Upper case piece of a waterproof micro servo. In mm: z from the servo's underside, x from its middle; output axis at x 5.2.

- Tray face at z 15.9, screws 27.7 apart.
- Middle piece: 22.5 x 12.5 outside, lip 21.2 x 11.2 up to z 15.5. Its gasket, 0.95 high, stands on z 14.25 and needs 0.7.
- Four 1.2 screws on 19.4 x 9.4, tips at z 19.1.
- Output bush 8 x 1.2, underside z 22.2, 102 N sideways. Above it, a 6 x 1 O-ring on a 5.97 shaft. Horns start at z 25.1.
- Gear pin 1.0 at x −0.4, top z 23.9, 50 N sideways.
- Gears: radius 1.47 at x −5.8 to z 16.9; 4.67 round both axes to z 18.75; above, 4.54 round the output, 1.62 round the pin, to z 22.1.
- Stop lug on the output: 1.48 wide, radius 5.25, z 18.95 to 20.85. Arrest it 95 degrees either side of +x at 0.314 N·m.
- 50,000 yearly.

The seats for the output's bush and for the pin's upper end are in one moulding of PBT-GF30, so the distance between them depends on the mould and not on assembly.

The bush presses 0.06 mm tight into a 7.94 mm seat. Above it the O-ring's gland is 7.63 mm across, which squeezes the 1 mm cord to 0.83 mm. A lip with a 6.2 mm bore closes the gland. Each step is smaller than the one below, so ring and bush go in from the gear side.

The stops are two shoulders with faces set square to the lug. It bears on about 0.62 x 1.9 mm, so 64 N makes 54 MPa.

Walls are 1.1 mm, thinned to about 0.6 mm at the output's end and 0.8 mm beside the output to let the lug pass. The roof is cored to about 1 mm round the bosses for bush and pin. Screw pilots are 1.0 mm, for threads formed by the screws. The ears are 2.3 mm thick, and their 3.9 mm holes are open at the tips.

The model, in CadQuery:

```python
"""Top case."""

from math import radians, tan
import cadquery as cq

LENGTH, WIDTH, HEIGHT, CORNER_R = 22.5, 12.5, 24.0, 1.5
DRAFT, ROOF_DRAFT = 0.6, 1.0
UPPER_SEAM = 14.4
SEAM = 0.3
TOP_Z = UPPER_SEAM + SEAM / 2
TOP_WALL = 1.1
INSIDE_R = 0.3
SKIRT = 0.6
DECK_TOP = 15.5
GLAND_H = 0.7
RIM_H, RIM_LAND, RIM_SLOPE = GLAND_H - SEAM, 0.1, 25  # the rim keeps the gasket in
BREAK, LEAD_IN = 0.1, 0.3
OUTPUT_X = 5.2
CENTRES = 5.6
PIN_X = OUTPUT_X - CENTRES
TRAVEL, OVERTRAVEL = 90, 5  # commanded each way from neutral, and from there to the hard stop
STOP_ANGLE = TRAVEL + OVERTRAVEL
EAR_Z, EAR_T, EAR_SPAN, EAR_W, EAR_R, EAR_ROOT_R = 15.9, 2.3, 29.8, 12.3, 2.0, 0.3
EAR_PITCH, EAR_HOLE, EAR_MOUTH = 27.7, 3.9, 3.4
MARK_D, MARK_DEPTH, MARK_PITCH = 1.9, 0.1, (26.1, 9.0)  # ejector marks
SHOULDER_HIGH, SHOULDER_LOW, STEP_X, STEP_RUN = 22.2, 21.6, 0.0, 0.6
FIELD_R, FIELD_END, FIELD_CORNER = 5.4, -10.1, 1.3
BOSS_R, BOSS_TOP, BOSS_DRAFT, LOBE_D = 4.6, 25.0, 10, 3.1
GUSSET_W, GUSSET_R, GUSSET_H = 1.0, 4.9, 0.8
LABEL, LABEL_X, LABEL_R, LABEL_DEPTH = (6.2, 8.8), -5.5, 0.6, 0.1  # the recess for the label
EDGE_R, SMALL_EDGE_R = 0.45, 0.25
CEILING, ROOF_T = 21.0, 1.0
SWEEP_R, WHEEL_ROOM_R, STOP_Z, STOP_BACK_X = 5.44, 4.64, 18.8, 2.5
BUSH_WALL, PIN_BOSS_R = 0.9, 1.3
SCREW_INSET = 1.55
SCREW_PITCH = (LENGTH - 2 * SCREW_INSET, WIDTH - 2 * SCREW_INSET)
SCREW_HOLE = 1.3
PILOT_D = 1.0
PILOT_TOP = 20.0
FACE_1 = 0.5
FACE_2 = 0.7
FACE_3 = 1.5
FACE_4 = 3.05
WHEEL_GAP = 0.2
FOOT = 0.05
WHEEL_1_Z = DECK_TOP + WHEEL_GAP - FOOT
WHEEL_2_Z = WHEEL_1_Z + FACE_1 + WHEEL_GAP
WHEEL_3_Z = WHEEL_2_Z + FACE_2 + WHEEL_GAP
OUTPUT_Z = WHEEL_3_Z + FACE_3 + WHEEL_GAP
BUSH_Z = OUTPUT_Z + FACE_4 + WHEEL_GAP
LIGHT_PRESS = 0.01
PIN_D = 1.0
PIN_TOP = 23.9
RUNNING_PLAY = 0.02
BUSH_D = 8.0
BUSH_H = 1.2
BUSH_GRIP = 0.06
SEAL_D = 7.63
SEAL_H = 1.2
LIP_BORE = 6.2
SLOT_W = 1.5
LUG_W = SLOT_W - RUNNING_PLAY


def level(z, x=0.0):
    return cq.Workplane("XY", origin=(x, 0, z))


def rounded_rect(length, width, radius):
    return cq.Sketch().rect(length, width).vertices().fillet(radius)


def case_outline(inset=0.0):
    return rounded_rect(LENGTH - 2 * inset, WIDTH - 2 * inset, CORNER_R - inset)


def gasket_bed(z):
    """The hollow inside a rim, from the face at z upward."""
    return level(z).placeSketch(case_outline(RIM_LAND)).extrude(RIM_H, taper=RIM_SLOPE)


def corner_posts(radius):
    """The four corners, each out to this radius round its screw."""
    side = 2 * (SCREW_INSET + radius)
    return cq.Sketch().rarray(LENGTH, WIDTH, 2, 2).rect(side, side).reset().vertices().fillet(radius)


def drafted_room(wall, boss_r, mouth, top):
    """A room that narrows from its mouth upward, between screw bosses that thicken."""
    room = (
        level(mouth)
        .rect(LENGTH - 2 * wall, WIDTH - 2 * wall)
        .extrude(top - mouth, taper=DRAFT)
        .faces(">Z")
        .edges()
        .fillet(INSIDE_R)
    )
    posts = (
        cq.Workplane(cq.Plane(origin=(0, 0, top), xDir=(1, 0, 0), normal=(0, 0, -1)))
        .placeSketch(corner_posts(boss_r + (top - mouth) * tan(radians(DRAFT))))
        .extrude(top - mouth, taper=DRAFT)
    )
    return room.cut(posts)


def roof_hollow(z, top):
    """The hollow under the roof, between the screw bosses."""
    room = (
        level(z, (FIELD_END + ROOF_T + STOP_BACK_X) / 2)
        .rect(STOP_BACK_X - FIELD_END - ROOF_T, 2 * (FIELD_R - ROOF_T))
        .extrude(top - z)
    )
    return room.cut(level(z).placeSketch(corner_posts(CORNER_R + BREAK)).extrude(top - z))


def cored_room(plan, depth):
    """A room on the floor of this plain one, with its corners and ceiling rounded."""
    return (
        plan.faces("<Z")
        .wires()
        .toPending()
        .offset2D(-INSIDE_R - BREAK)
        .offset2D(INSIDE_R + BREAK)
        .extrude(depth, combine=False)
        .faces(">Z")
        .edges()
        .fillet(INSIDE_R)
    )


def bore(*profile):
    """A round hole upward from the origin, through these points of radius and height."""
    return (
        cq.Workplane("XZ")
        .polyline([(0, 0), *profile, (0, profile[-1][1])])
        .close()
        .revolve(360, (0, 0), (0, 1))
    )


def top_case_skin():
    ears = (
        level(EAR_Z)
        .placeSketch(rounded_rect(EAR_SPAN, EAR_W, EAR_R))
        .extrude(EAR_T, taper=ROOF_DRAFT)
        .faces(">Z")
        .edges()
        .fillet(SMALL_EDGE_R)
        .cut(level(EAR_Z).rarray(EAR_PITCH, 1, 2, 1).circle(EAR_HOLE / 2).extrude(EAR_T))
        .cut(level(EAR_Z).rarray(EAR_SPAN, 1, 2, 1).rect(EAR_SPAN - EAR_PITCH, EAR_MOUTH).extrude(EAR_T))
    )

    field = (
        level(CEILING)
        .moveTo(OUTPUT_X, FIELD_R)
        .lineTo(FIELD_END + FIELD_CORNER, FIELD_R)
        .tangentArcPoint((-FIELD_CORNER, -FIELD_CORNER))
        .lineTo(FIELD_END, FIELD_CORNER - FIELD_R)
        .tangentArcPoint((FIELD_CORNER, -FIELD_CORNER))
        .lineTo(OUTPUT_X, -FIELD_R)
        .threePointArc((OUTPUT_X + FIELD_R, 0), (OUTPUT_X, FIELD_R))
        .close()
        .extrude(HEIGHT - CEILING, taper=DRAFT)
        .faces(">Z")
        .edges()
        .fillet(EDGE_R)
    )

    lobe = (
        level(HEIGHT, PIN_X + CENTRES / 2)
        .slot2D(CENTRES + LOBE_D, LOBE_D)
        .extrude(BOSS_TOP - HEIGHT, taper=BOSS_DRAFT)
    )
    boss = (
        level(HEIGHT, OUTPUT_X)
        .circle(BOSS_R)
        .extrude(BOSS_TOP - HEIGHT, taper=BOSS_DRAFT)
        .union(lobe)
        .edges(
            cq.selectors.BoxSelector(
                (PIN_X + LEAD_IN, -LOBE_D, HEIGHT + BREAK), (OUTPUT_X, LOBE_D, BOSS_TOP - BREAK)
            )
        )
        .fillet(EDGE_R)
        .faces(">Z")
        .edges()
        .fillet(SMALL_EDGE_R)
    )
    for x, y in ((0, -1), (1, 0), (0, 1)):
        gusset = (
            cq.Workplane(cq.Plane(origin=(OUTPUT_X, 0, HEIGHT), xDir=(x, y, 0), normal=(y, -x, 0)))
            .polyline([(SEAL_D / 2, 0), (GUSSET_R, 0), (BOSS_R - BREAK, GUSSET_H), (SEAL_D / 2, GUSSET_H)])
            .close()
            .extrude(GUSSET_W / 2, both=True)
        )
        boss = boss.union(gusset)

    step = (
        cq.Workplane("XZ")
        .polyline(
            [
                (STEP_X, SHOULDER_HIGH),
                (STEP_X + STEP_RUN, SHOULDER_LOW),
                (LENGTH, SHOULDER_LOW),
                (LENGTH, SHOULDER_HIGH),
            ]
        )
        .close()
        .extrude(WIDTH, both=True)
    )
    skin = (
        level(EAR_Z)
        .placeSketch(case_outline())
        .extrude(SHOULDER_HIGH - EAR_Z, taper=ROOF_DRAFT)
        .cut(step)
        .edges()
        .filter(
            lambda e: e.Center().z > SHOULDER_LOW - 0.01
            and (abs(e.Center().y) > FIELD_R or abs(e.Center().x) > FIELD_R)
        )
        .fillet(EDGE_R)
        .union(level(TOP_Z).placeSketch(case_outline()).extrude(EAR_Z - TOP_Z))
        .union(ears)
        .union(field)
        .union(boss)
    )
    ear_top = EAR_Z + EAR_T
    skin = skin.edges(
        cq.selectors.BoxSelector((-LENGTH / 2, -WIDTH, ear_top - 0.01), (LENGTH / 2, WIDTH, ear_top + 0.01))
    ).fillet(EAR_ROOT_R)
    label = level(HEIGHT - LABEL_DEPTH, LABEL_X).placeSketch(rounded_rect(*LABEL, LABEL_R)).extrude(LABEL_DEPTH)
    return skin.cut(label)


case = top_case_skin().cut(level(EAR_Z).rarray(*MARK_PITCH, 2, 2).circle(MARK_D / 2).extrude(MARK_DEPTH))

# Rim, skirt and gear room
case = (
    case.cut(gasket_bed(TOP_Z))
    .cut(level(TOP_Z).placeSketch(case_outline(SKIRT)).extrude(DECK_TOP - TOP_Z))
    .cut(drafted_room(TOP_WALL, CORNER_R, DECK_TOP, CEILING))
    .cut(level(DECK_TOP, OUTPUT_X).circle(SWEEP_R).extrude(CEILING - DECK_TOP, taper=DRAFT))
)

# The roof is cored out round the bosses of bush and pin
core_h = HEIGHT - ROOF_T - BUSH_Z
roof = (
    roof_hollow(BUSH_Z, HEIGHT - ROOF_T)
    .cut(level(BUSH_Z, OUTPUT_X).circle(BUSH_D / 2 + BUSH_WALL).extrude(core_h))
    .cut(
        level(BUSH_Z, PIN_X + CENTRES / 2)
        .slot2D(CENTRES + 2 * PIN_BOSS_R, 2 * PIN_BOSS_R)
        .extrude(core_h)
    )
)
case = case.cut(roof_hollow(CEILING, BUSH_Z)).cut(cored_room(roof, core_h))

# Two shoulders that the stop lug's flats meet squarely
shoulders = (
    level(STOP_Z, (STOP_BACK_X + OUTPUT_X) / 2)
    .rect(OUTPUT_X - STOP_BACK_X, WIDTH - 2 * SKIRT)
    .extrude(CEILING - STOP_Z)
)
for side in (1, -1):
    swing = (
        level(STOP_Z)
        .center(WIDTH / 2, side * (LUG_W - WIDTH) / 2)
        .rect(WIDTH, WIDTH)
        .extrude(CEILING - STOP_Z)
        .rotate((0, 0, 0), (0, 0, 1), side * STOP_ANGLE)
        .translate((OUTPUT_X, 0, 0))
    )
    shoulders = shoulders.cut(swing)
case = case.union(shoulders).cut(level(STOP_Z, OUTPUT_X).circle(WHEEL_ROOM_R).extrude(BUSH_Z - STOP_Z))

# Pin socket and bush seat, each with a lead-in; above the bush the O-ring's gland, closed by a lip
pin_r, seat_r = (PIN_D - LIGHT_PRESS) / 2, (BUSH_D - BUSH_GRIP) / 2
pin_socket = bore((pin_r + BREAK, 0), (pin_r, LEAD_IN), (pin_r, PIN_TOP - BUSH_Z))
bush_seat = bore(
    (seat_r + BREAK, 0),
    (seat_r, LEAD_IN),
    (seat_r, BUSH_H),
    (SEAL_D / 2, BUSH_H),
    (SEAL_D / 2, BUSH_H + SEAL_H),
    (LIP_BORE / 2, BUSH_H + SEAL_H),
    (LIP_BORE / 2, BOSS_TOP - BUSH_Z),
)
case = case.cut(pin_socket.translate((PIN_X, 0, BUSH_Z))).cut(bush_seat.translate((OUTPUT_X, 0, BUSH_Z)))

# Pilot holes
pilot = bore((SCREW_HOLE / 2, 0), (PILOT_D / 2, LEAD_IN), (PILOT_D / 2, PILOT_TOP - DECK_TOP))
for x in (-SCREW_PITCH[0] / 2, SCREW_PITCH[0] / 2):
    for y in (-SCREW_PITCH[1] / 2, SCREW_PITCH[1] / 2):
        case = case.cut(pilot.translate((x, y, DECK_TOP)))

result = case
```
